This cross shaft in a drilling machine's head moves the quill through 120 mm against up to 5 kN, and 300 are needed a year. Measured inward from the head's right face, it runs in a 45 mm bore to 130 mm and a 25 mm bore to the left face at 150, which is spot-faced 1 mm deep; the quill's rack, module 2, is centred at 75 mm with its pitch line 20 mm from the shaft's axis, and a spiral return spring of 1 mm strip, up to 5.6 N m, lies at 153.5 to 185.5. Measured outward, a worm wheel with a 25 mm bore turns freely on the shaft to 70 mm, and a lever hub with 6 x 21 x 25 splines at 89 to 115 mm drives it; an M10 screw in its end can press hub and wheel together with 4 kN.

A pitch radius of 20 mm at module 2 gives 20 teeth and 126 mm a turn, so the stroke takes under one turn. The torque is 5 kN x 20 mm = 100 N m. Twisting stresses the shaft most at its splined end, hollowed by the M10 thread: 16 x 100,000 x 20.9 / (π x (20.9⁴ - 10⁴)) = 59 MPa, which C45 bears. The teeth are stressed more: the round quill meets them over only about 26 mm, and 5,000 / (26 x 2 x 0.32) = 300 MPa is close to what C45 bears.

The teeth are cut into the shaft itself. Their tips measure 44 mm, so the whole piece slides in through the 45 mm bore. On the left, a 34 mm shoulder inside the wall and a circlip groove outside it hold the shaft endways with 0.5 mm of play.

The right journal, 44.96 mm thick, ends level with the head's face. The worm wheel backs onto that end, so the clutch's 4 kN stays within the shaft. At the far left a 16 mm arbor has a 1.2 mm slit for the spring's inner end.

The part in CadQuery (millimetres):

```python
"""Pinion shaft. The head's left wall lies between its shoulder and its circlip."""

import math
import cadquery as cq

RUN = 0.04  # comes off a shaft that turns or slides in its bore
SPLINE_PLAY = 0.12
END_PLAY = 0.2
MODULE = 2
PRESSURE_ANGLE = 20
BACKLASH = 0.14  # comes off each tooth
CIRCLIPS = {15: (14.3, 1, 2.2, 3.6, 1.7), 20: (19, 1.2, 2.6, 4, 2), 25: (23.9, 1.2, 3, 4.4, 2), 40: (37.5, 1.75, 4.4, 6, 2.5)}  # DIN 471 shaft: groove, thickness, width, lug, hole
EDGE = 0.4  # broken edges of turned pieces
HEAD_HALF = 75
PINION_TEETH = 20
PINION_RIM = (-HEAD_HALF - 34, -HEAD_HALF + 30)
SPLINE_NECK = 6
HUB_Z = (72, 115)
PINION_END = 112
CONE = (36, 14, 7)
HUB_SPLINE = (6, 21, 25, 5)
SPRING_WIDTH = 32
SPRING_SLIT = 1.2
SPRING_ARBOR = 16
SPRING_Z = 3.5
CIRCLIP_SEAT = (36, 1)


def polar(radius, angle):
    return radius * math.cos(math.radians(angle)), radius * math.sin(math.radians(angle))


def circlip_groove(shaft, start):
    """As a step of the shaft."""
    return CIRCLIPS[shaft][0], start + CIRCLIPS[shaft][1] + 0.1


def stepped(start, *steps):
    """A shaft with a chamfered start, from (diameter, where it ends) steps."""
    first = steps[0][0] / 2
    profile, z = [(0, start), (first - EDGE, start)], start + EDGE
    for diameter, end in steps:
        profile += [(diameter / 2, z), (diameter / 2, end)]
        z = end
    profile.append((0, z))
    return cq.Workplane("XZ").polyline(profile).close().revolve(360, (0, 0), (0, 1))


def spline_section(spline, play=0):
    count, minor, major, width = spline
    return (
        cq.Sketch()
        .parray(major / 4, 0, 360, count)
        .rect(major / 2 + 1, width - play)
        .reset()
        .circle((major - 4 * play) / 2, mode="i")
        .circle((minor - play) / 2)
        .clean()
    )


def half_tooth(teeth, radius, module=MODULE):
    """Half the angle that an involute tooth takes at this radius."""
    involute = lambda a: math.tan(a) - a
    pitch, pressure = module * teeth / 2, math.radians(PRESSURE_ANGLE)
    return math.degrees((math.pi * module / 2 - BACKLASH) / (2 * pitch) + involute(pressure) - involute(math.acos(min(1, pitch * math.cos(pressure) / radius))))


def gear(teeth, start, face, module=MODULE):
    """Involute teeth, the first one on +x."""
    pitch = module * teeth / 2
    root, tip = pitch - 1.25 * module, pitch + module
    foot = max(root + 0.2 * module, pitch * math.cos(math.radians(PRESSURE_ANGLE)))
    spot = lambda k, side, r: polar(r, 360 * k / teeth + side * half_tooth(teeth, r, module))
    outline = cq.Workplane("XY", origin=(0, 0, start)).moveTo(*spot(0, -1, root))
    for k in range(teeth):
        if k:
            outline = outline.lineTo(*spot(k, -1, root))
        outline = (
            outline.lineTo(*spot(k, -1, foot))
            .threePointArc(spot(k, -1, pitch), spot(k, -1, tip))
            .threePointArc(spot(k, 0, tip), spot(k, 1, tip))
            .threePointArc(spot(k, 1, pitch), spot(k, 1, foot))
            .lineTo(*spot(k, 1, root))
        )
    return outline.close().extrude(face)


spring, splines = -2 * HEAD_HALF - SPRING_Z, HUB_Z[0] + CONE[1]
end, clip, (groove, width) = spring - SPRING_WIDTH - 0.5, CIRCLIP_SEAT[1] - END_PLAY - 2 * HEAD_HALF, circlip_groove(25, 0)

shaft = stepped(
    end,
    (SPRING_ARBOR, spring + 1),
    (25 - RUN, clip - width),
    (groove, clip),
    (25 - RUN, -HEAD_HALF - 55 + END_PLAY),
    (34, -24),
    (45 - RUN, 0),
    (25 - 2 * RUN, splines - SPLINE_NECK),
    (HUB_SPLINE[1] - 0.4, splines + 1),
)
shaft = shaft.union(
    cq.Workplane("XY", origin=(0, 0, splines))
    .placeSketch(spline_section(HUB_SPLINE, SPLINE_PLAY))
    .extrude(PINION_END - splines)
)
shaft = shaft.union(gear(PINION_TEETH, PINION_RIM[0], PINION_RIM[1] - PINION_RIM[0]))
shaft = shaft.cut(cq.Workplane("XY", origin=(0, 0, PINION_END - 24)).circle(10 / 2).extrude(24))
# takes the spring's inner end
shaft = shaft.cut(
    cq.Workplane("XY", origin=(0, 0, end))
    .rect(2 * SPRING_ARBOR, SPRING_SLIT)
    .extrude(spring + 0.5 - end)
)

result = shaft
```
